- Frame of an edge router's sliding head. 50,000 a year.
- Datum: spindle axis; x forward, y to the far side, z above the work, 24 mm above the lowest setting.
- Column: 14 mm, at (−36, 14); bushes 16 x 10 mm, 0.04 play. Tilt under 0.2°.
- Clamp screw: M6, along y onto the column, z 58.5; its 5 mm dog point runs in the column's keyway, keeps the head from turning and stops it at the top.
- Depth screw: M12, at (−33.5, −14); its 13.5 mm collar stops the head at z 53.
- Half nut: 20 x 8 mm, z 62; slides 2 mm along y against a 6 mm spring.
- Lower bearing: 28 x 7 mm, from z 54.5.
- Stator: 36 mm, from z 83.5; M3 screws at y ±18.7.
- Lock plate: 25 x 2 mm, on z 64.5; slides 2.5 mm along x, pushes sideways with 1.26 kN. Keeper screws: M3, (10.6, ±16).
- Housing: clamps at x −22.3, z 78.8; screws at (−58, ±19). Nose cover screws: (18.9, ±8.5).
- Loads: hand 100 N, cutter 30 N. Shield fingers from the cutter's sides.

Column, bearing and stator must stay parallel, so one piece carries all three. A die casting in A380 gives the many bosses and guides at once. The seats that matter are then machined, so they do not depend on the casting's draft.

The guide tower is 23 mm across, which leaves about 3 mm round the bushes, but only 1 mm between the upper one and the pocket of the half nut's spring. These sit at its two ends, 29.5 mm apart overall, so the play allows 0.04/29.5 = 0.08° of tilt.

The bearing is pressed in from above onto a 1.5 mm lip, and a groove over it takes a circlip. Two posts, 15 mm wide at the foot, rise to the stator and centre it in a recess 2.5 mm deep. Walls on both sides guide the lock plate and take its push, and other faces of the casting stop it at both ends.

A cross tunnel holds the half nut and its spring. Barriers at the sides hang down to z 40.5, but they do not shield the cutter, which starts under the collet at z 34. Between them and the base's top, at z 12.5, 28 mm stay open as drawn and 39 mm at the highest setting, enough for a finger. Longer barriers would strike the base at the lowest setting, where only 4 mm are left. So the base's designer is asked for a fixed guard on each side, at y 33 to 35, from x −15 to 11 and from the base's top up to z 52. The carrier is drawn to suit: its deck reaches y 31.5 and the nose cover on it 32.3, which leaves 0.7 mm to the guards. At the highest setting the barriers end at z 51.5, still 0.5 mm below the guards' tops. The barriers shield the cutter's sides only together with these guards, so the router must not run without them. The base has none yet, and must get them before this part is made. The model below holds only the carrier. A tray at the back carries the housing's two screws.

The model, in build123d:

```python
"""Carrier."""

import math
from functools import cache
from build123d import *

COLUMN_AT = (-36, 14)
KEYWAY_W = 5
BUSH_D = 16
SCREW_AT = (-33.5, -14)
GUIDE_BORE = 12.2
RELEASE = 2
NUT_Z, NUT_W, NUT_H, NUT_R, NUT_ENDS = 62, 20, 8, 3.5, (-10.5, 10)
TUNNEL = (NUT_W + 0.2, NUT_H + 0.15, NUT_R - 0.2)
TUNNEL_END, SPRING_SEAT, SPRING_BORE = SCREW_AT[1] + NUT_ENDS[1] + RELEASE, 5, 6.5
BUTTON = [(-13.5, -7), (16.5, -7), (15, 7), (-10, 7)]
CLAMP_Z, CLAMP_FACE, CLAMP_D, CLAMP_THREAD_L = 58.5, 35, 6, 10.5
TRAY_BOTTOM, TRAY_RIM, TRAY_SIDE, TRAY_FRONT = 43.5, 48, 55, -48.5
DECK_Z, DECK_TOP, FRAME_TOP, FRAME_Y = 53, 57, 73, 26
FRAME_FOOT, FRAME_HEAD = (-51, -13.5), (-46.3, -16)
BARRIER, BARRIER_Y = [(-10, DECK_Z), (-9, 40.5), (4.5, 40.5), (11, DECK_Z)], (22.5, 25.5)  # too short alone: the base still needs guards up to z 52, which these overlap at every setting
SLIDEWAY_Z, LIP_D, PLATE_SCREWS, TAP_DEPTH = 64.5, 24, [(10.6, -16), (10.6, 16)], 7.5
LUG, LUG_BORE, LUG_T, LUG_FACE, SPOT_D = (-22.3, 78.8), 6.6, 6, 2.1, 11.5
FEET = [(-58, -19), (-58, 19)]
FOOT_Z = TRAY_SIDE + 0.2
FOOT_SEAT = 51.5
BAFFLE_X = -20.8
AIR_OUTLETS = [(18.5, 25.5, -4.3, 4.3), (15.2, 19.8, -17.3, -13), (15.2, 19.8, 13, 17.3)]
COVER_SCREWS = [(18.9, -8.5), (18.9, 8.5)]
LOWER_BEARING = (15, 28, 7)
LOWER_Z = 54.5
BEARING_SEAT = LOWER_BEARING[1] - 0.02
BORE_RING = (23.6, 29.4, 1.2)
COLLAR_Z = LOWER_Z + LOWER_BEARING[2]
CORE_Z = 83.5
STATOR_D = 36
MOTOR_SCREWS = [(0, -18.7), (0, 18.7)]
EAR_SLOT = 6
STATOR_SEAT = STATOR_D - 0.02
LIP_H = 2.5
POST = (7.5, 15.6, 22)
LOCK_T = 2
LOCK_W = 25
LOCK_STROKE = 2.5
LOCK_EAR = -16.5
LOCK_SPRING_Y = 17.5
KEEPER_Z = SLIDEWAY_Z + LOCK_T + 0.2
COVER_NOSE = 23.5
COVER_HALF = 26.3
COVER_R = 25
LEDGE_W = 6
HALF_W = 25
BACK = [(-89.5, 36, -77, 36), (-89.5, 52, -77, 52), (-89, 70, -77, 70), (-89, 87, -78, 87), (-92.5, 102, -82, 104),
        (-101, 116, -90, 119), (-106.5, 130, -94, 133), (-104.5, 146, -92, 146), (-97.5, 167, -84, 164),
        (-89.5, 187, -74, 183), (-79, 203.5, -64, 199), (-67.5, 219, -53, 214), (-59, 241, -45, 236)]
CROWN_RISE = (0, 0.55, 0.96, 1)
BACK_CROWN = (0, 0.06, 0.58, 1)


def raised(plane, sketch, depth, draft=0.0):
    """A sketch raised from a plane, or sunk under it; it narrows by the draft."""
    solid = Solid.extrude(sketch.face(), (0, 0, depth))
    if draft:
        solid = solid.draft([f for f in solid.faces() if abs(f.normal_at().Z) < 0.5], Plane.XY, math.copysign(draft, depth))
    return plane.location * solid


def prism(plane, points, depth, draft=0.0):
    with BuildSketch(mode=Mode.PRIVATE) as s:
        Polygon(*points, align=None)
    return raised(plane, s.sketch, depth, draft)


def span(x0, x1, y0, y1):
    return [(x0, y0), (x1, y0), (x1, y1), (x0, y1)]


def around(at, w, h):
    return span(at[0] - w / 2, at[0] + w / 2, at[1] - h / 2, at[1] + h / 2)


def post(plane, at, d, depth, draft=0.0):
    """A round boss or hole raised from a plane; it narrows by the draft."""
    foot = Plane(plane.from_local_coords(at), z_dir=plane.z_dir * math.copysign(1, depth))
    if not draft:
        return Solid.make_cylinder(d / 2, abs(depth), foot)
    return Solid.make_cone(d / 2, d / 2 - abs(depth) * math.tan(math.radians(draft)), abs(depth), foot)


def turned(profile):
    with BuildPart(mode=Mode.PRIVATE) as p:
        with BuildSketch(Plane.XZ):
            Polygon(*profile, align=None)
        revolve(axis=Axis.Z)
    return p.part


def tapped(d, pitch, depth):
    """A blind thread under z = 0, drilled two pitches deeper."""
    core, end = (d - pitch) / 2, -depth - 2 * pitch
    return turned([(0, 0), (d / 2, 0), (d / 2, -depth), (core, -depth), (core, end), (0, end - 0.6 * core)])


def level(z):
    return Plane.XY.offset(z)


def side(out):
    return Plane.XZ.offset(out)


def nose_outline(inset, back):
    """The plan of the nose cover and of what follows its curve."""
    with BuildSketch(mode=Mode.PRIVATE) as s:
        Polygon(*span(back, COVER_NOSE - inset, inset - COVER_HALF, COVER_HALF - inset), align=None)
        fillet(s.vertices().group_by(Axis.X)[-1], COVER_R - inset)
    return s.sketch


def ledge_outline(inset, back):
    with BuildSketch(mode=Mode.PRIVATE) as s:
        add(nose_outline(inset - LEDGE_W, back))
        for way in (-1, 1):
            corner = [(-14, COVER_HALF - inset), (-6, COVER_HALF + LEDGE_W + 1 - inset), (back - 1, 40), (back - 1, COVER_HALF - inset)]
            Polygon(*[(x, way * y) for x, y in corner], align=None, mode=Mode.SUBTRACT)
    return s.sketch


def tunnel_plane(y):
    return Plane((SCREW_AT[0], y, NUT_Z), x_dir=(1, 0, 0), z_dir=(0, -1, 0))


@cache
def button_recess():
    """The recess of the release button, with the half nut's tunnel and the spring's pocket as cast."""
    with BuildSketch(mode=Mode.PRIVATE) as recess:
        Polygon(*BUTTON, align=None)
        offset(amount=0.4)
    with BuildSketch(mode=Mode.PRIVATE) as tunnel:
        RectangleRounded(TUNNEL[0] - 0.4, TUNNEL[1] - 0.4, TUNNEL[2])
    pocket = post(tunnel_plane(TUNNEL_END - 1), (0, 0), SPRING_BORE - 0.3, TUNNEL_END - SPRING_SEAT - 0.6, 2)
    return raised(tunnel_plane(-FRAME_Y - 1), recess.sketch, -RELEASE - 2.8, 2) + raised(tunnel_plane(-FRAME_Y), tunnel.sketch, 0.4 - FRAME_Y - TUNNEL_END, 1.2) + pocket


def clamp_core():
    """The clamp screw's hole as cast."""
    return post(side(-CLAMP_FACE - 20), (COLUMN_AT[0], CLAMP_Z), 5.4, 20 + CLAMP_THREAD_L, 1.5)


def tray(*steps):
    """The carrier's tray, which follows the housing's foot, through steps of height and inset."""
    back, _, flat, _ = BACK[0]
    with BuildPart(mode=Mode.PRIVATE) as p:
        for z, inset in steps:
            with BuildSketch(level(z)):
                with BuildLine():
                    half, front = HALF_W + 0.2 - inset, TRAY_FRONT - inset
                    Bezier([(back + inset + (flat - back - inset) * f, half * g) for f, g in zip(BACK_CROWN, CROWN_RISE)])
                    mirror(about=Plane.XZ)
                    Polyline((flat, half), (front, half), (front, -half), (flat, -half))
                make_face()
        loft(ruled=True)
    return p.part


@cache
def carrier_casting():
    deck, frame_h, guide = level(DECK_Z), FRAME_TOP - DECK_Z, LOCK_W / 2 - 0.1
    with BuildPart() as p:
        add(tray((TRAY_BOTTOM, 1.6), (TRAY_BOTTOM + 1.5, 0.3), (DECK_Z, 0), (TRAY_SIDE, 0.1)))
        add(prism(side(-30), [(-100, TRAY_RIM), (-79.7, TRAY_RIM), (-76, TRAY_SIDE + 1), (-100, TRAY_SIDE + 1)], 60), mode=Mode.SUBTRACT)
        add(tray((TRAY_BOTTOM + 3, 3.1), (TRAY_SIDE + 1, 2.6)), mode=Mode.SUBTRACT)
        add(prism(deck, span(FRAME_FOOT[0] + 0.5, FRAME_FOOT[1] - 1, -HALF_W + 1, HALF_W - 1), 3, 2))
        with BuildSketch(deck):
            add(ledge_outline(0.8, -15))
        extrude(amount=DECK_TOP - DECK_Z, taper=2)
        add(prism(level(DECK_TOP), span(COVER_NOSE + LEDGE_W - 1.2, 40, -10, 10), DECK_Z - DECK_TOP, 1), mode=Mode.SUBTRACT)  # flat for the gate
        for way, thick in ((-1, 6), (1, 4)):
            with BuildSketch(deck):
                Polygon(*span(*FRAME_FOOT, way * FRAME_Y, way * (FRAME_Y - thick)), align=None)
            with BuildSketch(level(FRAME_TOP)):
                Polygon(*span(*FRAME_HEAD, way * (FRAME_Y - 0.5), way * (FRAME_Y - thick + 0.5)), align=None)
            loft(ruled=True)
            with BuildSketch(deck):
                Polygon(*span(BARRIER[0][0], BARRIER[3][0], way * BARRIER_Y[0], way * BARRIER_Y[1]), align=None)
            with BuildSketch(level(BARRIER[1][1])):
                Polygon(*span(BARRIER[1][0], BARRIER[2][0], way * (BARRIER_Y[0] + 0.4), way * (BARRIER_Y[1] - 0.6)), align=None)
            loft(ruled=True)
        # Tunnel, guide tower, clamp boss, lug and the housing's two pads
        add(prism(deck, span(SCREW_AT[0] - 13, SCREW_AT[0] + 13, -22, 0.5), 16, 1.5))
        add(prism(deck, span(SCREW_AT[0] - 5.5, SCREW_AT[0] + 8.5, -1, 7), 14.5, 1.5))
        add([post(deck, COLUMN_AT, 23, frame_h, 1.5), post(deck, COLUMN_AT, 23, TRAY_BOTTOM - DECK_Z, 2)])
        add([prism(deck, span(COLUMN_AT[0] - w, COLUMN_AT[0] + w, *y), h, 1.5) for w, y, h in ((5.5, (23, CLAMP_FACE), 11), (9.9, (17, 24), frame_h - 0.5))])
        bevel = [(LUG[0] + 7, LUG[1]), (LUG[0] + 7, LUG[1] + 7), (LUG[0], LUG[1] + 7)]
        add(prism(deck, around((LUG[0], 0), 12.4, LUG_T), LUG[1] + 5.5 - DECK_Z, 1.5) - prism(side(-LUG_T), bevel, 2 * LUG_T))
        floor = level(TRAY_BOTTOM + 2)
        add(prism(floor, span(BACK[0][0] + 4, TRAY_FRONT - 1.5, -1.3, 1.3), 5, 2))
        add(prism(floor, around((FEET[0][0], 0), 2.8, 2 * FEET[1][1]), 7, 2))
        add([post(floor, at, 10.6, FOOT_Z - TRAY_BOTTOM - 2, 2) for at in FEET])
        add([post(level(TRAY_BOTTOM), at, 6.8, FOOT_SEAT - TRAY_BOTTOM, 3) for at in FEET], mode=Mode.SUBTRACT)
        add(prism(deck, span(BAFFLE_X - 1.2, BAFFLE_X + 1.2, -22, 23.5), frame_h, 1.5))  # parts the fan's outlet from its inlet
        # Bearing boss, the motor's posts, the lock plate's guides and the cradles of its springs
        add(post(deck, (0, 0), 35.4, SLIDEWAY_Z - DECK_Z, 1.5))
        guide_h, stop, half = KEEPER_Z - DECK_Z, LOCK_EAR + LOCK_STROKE - 0.3, POST[0]
        for way in (-1, 1):
            add(prism(deck, span(-half, half, way * POST[1], way * POST[2]), CORE_Z + LIP_H - DECK_Z, 1))
            add([prism(deck, span(*x, way * guide, way * (guide + 3.1)), guide_h, 1.5) for x in ((stop, -half), (half, 13.5))])
            add(prism(deck, span(stop + 0.6, 1 - half, way * (LOCK_SPRING_Y + 2), way * (POST[2] - 0.1)), guide_h, 1.5))
            add(prism(deck, span(-half - 3, 1 - half, way * 14, way * (LOCK_SPRING_Y + 3)), SLIDEWAY_Z - 1.2 - DECK_Z, 1.5))
            add(prism(deck, span(half - 1, PLATE_SCREWS[0][0], way * 14, way * (PLATE_SCREWS[1][1] + 3.4)), guide_h, 1.5))
        add([post(deck, at, 7, guide_h, 1.5) for at in PLATE_SCREWS])
        add(post(level(CORE_Z + LIP_H), (0, 0), STATOR_D + 1, 0.4 - LIP_H, 30), mode=Mode.SUBTRACT)
        add([prism(level(DECK_TOP), span(*w), DECK_Z - DECK_TOP, 5) for w in AIR_OUTLETS], mode=Mode.SUBTRACT)
        add([post(level(SLIDEWAY_Z), (0, 0), LOWER_BEARING[1] + more, depth, draft) for more, depth, draft in ((0.6, -1.2, 30), (-0.5, LOWER_Z + 0.4 - SLIDEWAY_Z, 1.5))], mode=Mode.SUBTRACT)
        add(post(level(LOWER_Z + 1), (0, 0), LIP_D, DECK_Z - LOWER_Z - 1, 5), mode=Mode.SUBTRACT)
        add([post(level(z), COLUMN_AT, BUSH_D + 0.8, depth, 30) for z, depth in ((FRAME_TOP, -1.5), (TRAY_BOTTOM, 1.5))], mode=Mode.SUBTRACT)
        add([post(level(FRAME_TOP), COLUMN_AT, BUSH_D - 0.5, -frame_h, 1.2), post(level(TRAY_BOTTOM), COLUMN_AT, BUSH_D - 0.6, DECK_Z - TRAY_BOTTOM, 2)], mode=Mode.SUBTRACT)
        add([button_recess(), clamp_core()], mode=Mode.SUBTRACT)
    return p.part


def stator_seat(z, depth):
    """The recess that centres the stator, and the slot for its ears."""
    return [post(level(z), (0, 0), STATOR_SEAT, depth), prism(level(z), around((0, 0), EAR_SLOT, 2 * POST[2]), depth)]


with BuildPart() as p:
    add(carrier_casting())
    add([post(level(LOWER_Z), (0, 0), BEARING_SEAT, SLIDEWAY_Z - LOWER_Z), post(level(COLLAR_Z), (0, 0), BORE_RING[1], BORE_RING[2] + 0.1)], mode=Mode.SUBTRACT)
    add(stator_seat(CORE_Z, LIP_H), mode=Mode.SUBTRACT)
    add([Pos(*at, z) * tapped(3, 0.5, TAP_DEPTH) for places, z in ((PLATE_SCREWS, KEEPER_Z), (MOTOR_SCREWS, CORE_Z)) for at in places], mode=Mode.SUBTRACT)
    for places, d in (([COLUMN_AT], BUSH_D), ([SCREW_AT], GUIDE_BORE), (COVER_SCREWS + FEET, 3.4)):
        with Locations(*places):
            Hole(d / 2, 100)
    with BuildSketch(tunnel_plane(TUNNEL_END)):
        RectangleRounded(*TUNNEL)
    extrude(amount=FRAME_Y, mode=Mode.SUBTRACT)
    add(post(tunnel_plane(SPRING_SEAT), (0, 0), SPRING_BORE, 10), mode=Mode.SUBTRACT)
    add([post(side(-LUG_T), LUG, LUG_BORE, 2 * LUG_T), *[post(side(way * LUG_FACE), LUG, SPOT_D, way * 2) for way in (-1, 1)]], mode=Mode.SUBTRACT)
    add([post(side(-CLAMP_FACE), (COLUMN_AT[0], CLAMP_Z), d, depth) for d, depth in ((CLAMP_D, CLAMP_THREAD_L), (KEYWAY_W, CLAMP_FACE - COLUMN_AT[1]))], mode=Mode.SUBTRACT)

result = p.part
```
